This rib shapes a tapered wing panel 324 mm from its root and steadies the flap servo beside it. Lengths y run aft from the root's leading edge, heights z from the chord.

- Skins: leading edge at y 32, highest point z 36, lowest z −21 on their outside; 1 mm thick, on a 0.15 mm bond.
- Spar: a channel with its front at y 168, 42 mm deep about z 9, flanges 18 mm aft. The rib is threaded over it.
- Rear web: front face at y 311.5.
- Stringers, 4 × 8 mm on edge: under the upper skin at y 126, 223 and 266, on the lower skin at y 104 and 243.
- A strip 6 mm deep fills the nose.
- A servo cleat is bonded to its side, y 250 to 310, on the lower skin. The servo pushes with 116 N at stall.
- Two servo leads, each of three 1.5 mm cores, pass through the rib behind the spar: the flap's at y 280, z 4, the aileron's at y 232, z 8.
- Air load: about 30 N at 3.8 g.
- One in each wing, 80 a year.

With 30 N of air load and a 116 N servo, strength hardly matters. The rib needs a true outline and enough edge for glue, and 4 mm birch plywood gives both. Laser cutting makes outline, notches and windows together.

Two bays are cut out, ahead of the spar and behind it. They leave a rim of at least 8 mm or so along the skins, which is also the face that the servo cleat is bonded to. Each bay stops 10 mm short of the spar's window. The stringer notches, 8 mm deep, would sever that rim, so a rounded island of 6.5 mm radius stays round each notch's foot.

The panel tapers, so the outline follows the rib's outer, smaller face and the skins can close on it. The spar's window has 4 mm to spare behind the flanges for threading. The front is cut square to meet the nose strip.

The part in CadQuery (millimetres):

```python
"""Flap rib."""

import math
import cadquery as cq

GLUE = 0.1  # bond line between cut pieces
BED = 0.15  # bond line under a formed skin
PLY_LIGHT = 4
PLY_HEAVY = 12
CLEAT_W = 12
CHORD = 415
PANEL_LENGTH = 1530
TIP_SETBACK = 148
SKIN = 1
EDGE = 0.75  # half thickness of every trailing edge
HINGE_Y, HINGE_TOP, HINGE_BOTTOM = 325, 18, -7.5
TOP_SLOPE, BOTTOM_SLOPE = (HINGE_TOP - EDGE) / (CHORD - HINGE_Y), (-EDGE - HINGE_BOTTOM) / (CHORD - HINGE_Y)
WEB_BACK = 3.5
WEB_T = 10
TOP_POLES = [(0, 0), (1, 17), (52, 45), (150, 47), (235, None)], [(0, 0), (0.7, 11), (28, 28), (78, 30), (125, None)]
BOTTOM_POLES = [(0, 0), (0.8, -12), (32, -24), (95, None), (150, None)], [(0, 0), (0.6, -8), (20, -16), (60, None), (95, None)]
SPAR_Y = 150
SPAR_SWEEP = 85
SPAR_DEPTH, SPAR_Z = (46, 28), (9.5, 6.9)  # at the root and at the tip
OUTER_SPAR = (1.52, 6.5, 18)  # a channel: sheet, inside radius, flange
RIB_RIM = 9
STRINGER, STRINGER_ISLAND = (4, 8), 6.5
STRINGERS = [(1, (105, 204)), (1, (213, 260)), (1, (261, 284)), (-1, (79, 198)), (-1, (243, 243))]  # skin, y at root and tip
NOSE_STRIP = 6
FLAP_X = 383
ARM_TOP = 6
ARM_T = 3
COVER_SCREW_X = 34
COVER_CASE_X = 12
COVER_ARM_X = COVER_CASE_X + ARM_TOP - ARM_T / 2
BESIDE_COVER = -(COVER_SCREW_X + CLEAT_W / 2 + GLUE + PLY_LIGHT / 2) - COVER_ARM_X  # from a horn to the rib that carries its servo's cleats


def bezier(poles, t):
    while len(poles) > 1:
        poles = [a + (b - a) * t for a, b in zip(poles, poles[1:])]
    return poles[0]


def inset_curve(poles, inset, side, count=12):
    """Points of a section's upper (side 1) or lower curve, moved inward along its normal."""
    rates = [b - a for a, b in zip(poles, poles[1:])]
    ways = [bezier(rates, k / count).normalized() for k in range(count + 1)]
    return [bezier(poles, k / count) + cq.Vector(0, way.z, -way.y) * (side * inset) for k, way in enumerate(ways)]


def height_at(points, y):
    k = 1
    while k < len(points) - 1 and points[k].y <= y:
        k += 1
    a, b = points[k - 1], points[k]
    return a.z + (b.z - a.z) * (y - a.y) / (b.y - a.y)


def wing_plane(y, side, inset=0):
    """Height of the flat rear part of the upper (side 1) or lower surface."""
    slope = TOP_SLOPE if side > 0 else BOTTOM_SLOPE
    return side * (EDGE + slope * (CHORD - y) - inset * math.hypot(1, slope))


def wing_curve(x, side, inset, count=12):
    """The curved part of the section x along the outer panel, and the point where its flat part meets the hinge line."""
    share, ends = x / PANEL_LENGTH, []
    for nose, poles in zip((0, TIP_SETBACK), TOP_POLES if side > 0 else BOTTOM_POLES):
        ends.append([cq.Vector(x, nose + y, wing_plane(nose + y, side) if z is None else z) for y, z in poles])
        if side > 0:
            ends[-1].append(cq.Vector(x, HINGE_Y - 20, wing_plane(HINGE_Y - 20, side)))
    _, *rest = inset_curve([a + (b - a) * share for a, b in zip(*ends)], inset, side, count)
    return [cq.Vector(x, TIP_SETBACK * share + inset, 0), *rest], cq.Vector(x, HINGE_Y, wing_plane(HINGE_Y, side, inset))


def wing_height(x, y, side, inset=0):
    points, hinge = wing_curve(x, side, inset, 60)
    return height_at(points + [hinge], y)


def rib_outline(x, inset, back):
    upper, lower = ([(p.y, p.z) for p in wing_curve(x, side, inset)[0]] for side in (1, -1))
    return (
        cq.Workplane("XY")
        .spline(upper, parameters=list(range(len(upper))))
        .lineTo(back, wing_plane(back, 1, inset))
        .lineTo(back, wing_plane(back, -1, inset))
        .lineTo(*lower[-1])
        .spline(lower[::-1], parameters=list(range(len(lower))))
        .close()
    )


def stringer_place(side, ys):
    """The root of a stringer's outer face, the way along it, and the way out through its skin."""
    ends = [cq.Vector(x, y, wing_height(x, y, side, SKIN + BED)) for x, y in zip((0, PANEL_LENGTH), ys)]
    middle, way = (ends[0] + ends[1]) * 0.5, ends[1] - ends[0]
    rise = wing_height(middle.x, middle.y + 2, side, SKIN + BED) - wing_height(middle.x, middle.y - 2, side, SKIN + BED)
    out = way.cross(cq.Vector(0, 4, rise)) * side
    return ends[0] + way * ((PLY_HEAVY + 0.5) / PANEL_LENGTH), way.normalized(), out.normalized()


def spar_window(x0, x1):
    """Front, back, bottom and top of the room that the outer spar needs in a rib."""
    share = x0 / PANEL_LENGTH
    depth, mid = (a + (b - a) * share for a, b in (SPAR_DEPTH, SPAR_Z))
    return SPAR_Y + SPAR_SWEEP * share, SPAR_Y + SPAR_SWEEP * x1 / PANEL_LENGTH + OUTER_SPAR[2] + 4, mid - depth / 2, mid + depth / 2


middle, thick = FLAP_X + BESIDE_COVER, PLY_LIGHT
x = middle + thick / 2
front, rear, bottom, top = spar_window(x - thick, x)
nose_y = TIP_SETBACK * x / PANEL_LENGTH
bays = [(nose_y + 26, front - 10), (rear + 10, HINGE_Y - 26)]

notches = []
for side, ys in STRINGERS:
    root, way, out = stringer_place(side, ys)
    foot = root + way * ((middle - root.x) / way.x) - out * (STRINGER[1] + GLUE + thick / 200)
    place = cq.Plane(origin=(foot.y, foot.z, 0), xDir=(out.z, -out.y, 0), normal=(0, 0, 1))
    notches.append((place, STRINGER[0] + 2 * GLUE + thick * abs(way.y)))

# A rib in its sketch (y, z), with the spar's window
result = rib_outline(x, SKIN + BED, HINGE_Y - WEB_BACK - WEB_T - GLUE).extrude(thick / 2, both=True)

window = (
    cq.Workplane("XY")
    .center((front + rear) / 2, (bottom + top) / 2)
    .rect(rear - front + 2 * GLUE, top - bottom + 2 * GLUE)
    .extrude(thick, both=True)
    .edges("|Z and <X").fillet(OUTER_SPAR[0] + OUTER_SPAR[1] + GLUE)
    .edges("|Z and >X").fillet(3.4 + GLUE)
)
result = result.cut(window)

# Bays, lightened as far as the rim allows, with an island around each stringer
for start, end in bays:
    corners = [(y, wing_height(x, y, side) - side * RIB_RIM) for y, side in ((start, -1), (end, -1), (end, 1), (start, 1))]
    bay = cq.Workplane("XY").polyline(corners).close().extrude(thick, both=True).edges("|Z").fillet(4)
    for place, _ in notches:
        bay = bay.cut(cq.Workplane(place).circle(STRINGER_ISLAND).extrude(2 * thick, both=True))
    result = result.cut(bay)

# Notches for the stringers
for place, width in notches:
    result = result.cut(
        cq.Workplane(place).center(0, STRINGER[1]).rect(width, 2 * STRINGER[1]).extrude(thick, both=True)
    )

# Cut short for the nose strip
result = result.cut(
    cq.Workplane("XY").rect(2 * (nose_y + SKIN + BED + NOSE_STRIP + GLUE), 100).extrude(thick, both=True)
)
```
